- Need: 120 a year, two per machine. It holds a drive wheel's axle outside the chassis of a cleaning robot.
- Datum: inner face of the chassis side plate, measured outward along the axle.
- Side plate: 6 mm thick, with a 62.4 mm hole. Behind it sits a gearbox with four M8 threads on a 90 mm circle, 18 mm deep.
- Axle: 25 mm, in two 6205 bearings (25 x 52 x 15) with their middles at 8.5 and 60.5 mm. A 35 x 52 x 7 shaft seal goes outside them.
- Wheel: its middle is at 120 mm and its hub starts at 90 mm.
- Load: 1,400 N upward at the wheel's middle; three times that in jolts.
- Splash water and grit outside.

The overhung wheel loads the outer bearing with 1,400 x 111.5 / 52 = 3.0 kN and the inner one with 1.6 kN, in opposite directions. Both seats have to be in line and stiff, so one turned piece holds them. Aluminium 6061-T6 machines fast and doesn't rust behind the wheel.

A 62 mm pilot centres it in the side plate. The 110 mm flange is 10 mm thick, and four M8 screws pass through it and the plate into the gearbox. The body is 70 mm across, which clears the screw heads and leaves 9 mm round the bearings. Its root sees about 5 MPa.

Each seat is bored from its own end against a 46 mm shoulder, in two chuckings. The outer bore runs on to take the seal.

The seats are 51.98 mm for a press fit. At 30 K warmer, aluminium opens 17 µm against the steel ring, so the grip nearly goes. The load on the outer rings doesn't rotate, which makes that acceptable.

The part in CadQuery (millimetres):

```python
"""Axle housing. z points outward along the axle; z = 0 is the housing's inner end, 1 mm outward of the side plate's inner face."""

import cadquery as cq

CLEAR = {3: 3.4, 4: 4.5, 5: 5.5, 6: 6.6, 8: 9}  # clearance holes
BEARING_OD = 52
BEARING_W = 15
BEARING_SHOULDER = 46
BEARING_SEAT = BEARING_OD - 0.02
HOUSING_L = 75
HOUSING_PCD = 90
HOUSING_PILOT = 62
OUTER_BEARING = 52

HOUSING_PROFILE = [(BEARING_OD / 2 + 0.5, 0), (HOUSING_PILOT / 2 - 0.5, 0), (HOUSING_PILOT / 2, 0.5), (HOUSING_PILOT / 2, 5), (55, 5), (55, 15), (35, 15), (35, HOUSING_L - 1), (34, HOUSING_L),
                   (BEARING_OD / 2 + 0.5, HOUSING_L), (BEARING_SEAT / 2, HOUSING_L - 0.5), (BEARING_SEAT / 2, OUTER_BEARING), (BEARING_SHOULDER / 2, OUTER_BEARING),
                   (BEARING_SHOULDER / 2, BEARING_W), (BEARING_SEAT / 2, BEARING_W), (BEARING_SEAT / 2, 0.5)]

housing = cq.Workplane("XZ").polyline(HOUSING_PROFILE).close().revolve(360, (0, 0, 0), (0, 1, 0))
holes = cq.Workplane("XY").polarArray(HOUSING_PCD / 2, 45, 360, 4).circle(CLEAR[8] / 2).extrude(HOUSING_L)

result = housing.cut(holes)
```
